The control board of a desktop mill needs a carrier on the back of a vertical beam, closed at the top and bottom; a separate cover closes front and sides. The beam is 80 mm wide, with vertical slots for M5 T-nuts 30 mm either side of its middle. The board is 72 x 120 x 1.6 mm, held at (±31, ±51) from its middle on pressed-in standoffs of 4.2 mm, 6 mm above the beam. Its drivers give off 7 W through a 56 x 16 mm pad centred 28 mm below the middle. The cover lies 47.6 mm above the beam. Five cables of 5 to 6 mm enter along the cover's inside, at 10 mm pitch about the middle, and an 8 mm panel jack is needed too. Chips fall from above. 400 are made a year.

Heat has to get from the pad into the beam, so the back is solid aluminium, 2.5 mm thick, and lies flat on it. Top and bottom walls are bent up from the same 5052-H32 sheet, which leaves no seam for chips at the back; against the cover a gap of 0.2 mm stays, which fine dust can pass. Laser cutting and two bends need no special tools. 5052-H32 is stocked at 2.5 mm; 12 gauge, 0.16 mm thicker, is a size of steel sheet.

The walls are 123 mm apart inside, 1.5 mm more than the board at each end. The bends' inside radius of 2.5 mm ends 5 mm above the beam, below the board. The back is 75 mm wide, so that a cover fits over it within the beam's width.

Four 5.2 mm holes lie over the slots, at 12 mm below and 37 mm above the middle; the lower screw heads pass the pad. Both openings for leads are in the bottom wall, away from falling chips: a 52 mm wide notch in the rim, so that cables with plugs can be laid in, and an 8.2 mm hole for the jack. The rim ends 0.2 mm below the cover.

The part in build123d (millimetres):

```python
"""Controller case. Back, top and bottom of the case. The cables and the jack are in the bottom wall, where no chips fall. z = 0 lies on the beam, and y points up from the middle of the board."""

import math
from build123d import *

RAIL = 30  # the outer slots of a beam from its middle
M5_CLEAR = 5.2


def mirrored(*points):
    """The points and their images in both axes."""
    return sorted({(sx * x, sy * y) for x, y in points for sx in (-1, 1) for sy in (-1, 1)})


JOIN_R = 2
SHEET_T, SHEET_R = 2.5, 2.5  # thickness, as 5052-H32 is stocked, and inside radius of the bent sheet
CASE_W = 75
CASE_L = 123
CASE_GAP = 0.2
CASE_SCREWS = [(s * RAIL, y) for s in (-1, 1) for y in (-12, 37)]
STANDOFF_D = 4.2
STANDOFF_L = 6
PILLAR_L = 40
BOARD_T = 1.6
BOARD_SCREWS = mirrored((31, 51))
CASE_H = STANDOFF_L + BOARD_T + PILLAR_L
COVER_R = 1.5
NOTCH_W = 52
NOTCH_DEPTH = 7.5
JACK_AT = (-10, 30)
JACK_HOLE = 8.2


def bent_section(plane, inside, outside, radius, thickness):
    """A strip of sheet between two polylines, with that inside radius in its bends."""
    with BuildSketch(plane) as section:
        Polygon(*inside, *reversed(outside), align=None)
        for corners, r in ((inside, radius), (outside, radius + thickness)):
            fillet([v for v in section.vertices() if any(math.dist((v.X, v.Y), corner) < 1e-6 for corner in corners[1:-1])], r)
    return section.sketch


end, t, rim = CASE_L / 2, SHEET_T, CASE_H - CASE_GAP
section = bent_section(Plane.YZ, [(-end, rim), (-end, t), (end, t), (end, rim)], [(-end - t, rim), (-end - t, 0), (end + t, 0), (end + t, rim)], SHEET_R, t)
with BuildPart() as part:
    extrude(section, CASE_W / 2, both=True)
    fillet(part.edges().filter_by(Axis.Y).group_by(Axis.Z)[-1], COVER_R)
    with BuildSketch(Plane.XZ.offset(end)):
        with Locations((0, CASE_H)):
            RectangleRounded(NOTCH_W, 2 * NOTCH_DEPTH, JOIN_R)
        with Locations(JACK_AT):
            Circle(JACK_HOLE / 2)
    extrude(amount=t, mode=Mode.SUBTRACT)
    with Locations((0, 0, t)):
        with Locations(*CASE_SCREWS):
            Hole(M5_CLEAR / 2, t)
        with Locations(*BOARD_SCREWS):
            Hole(STANDOFF_D / 2, t)

result = part.part
```
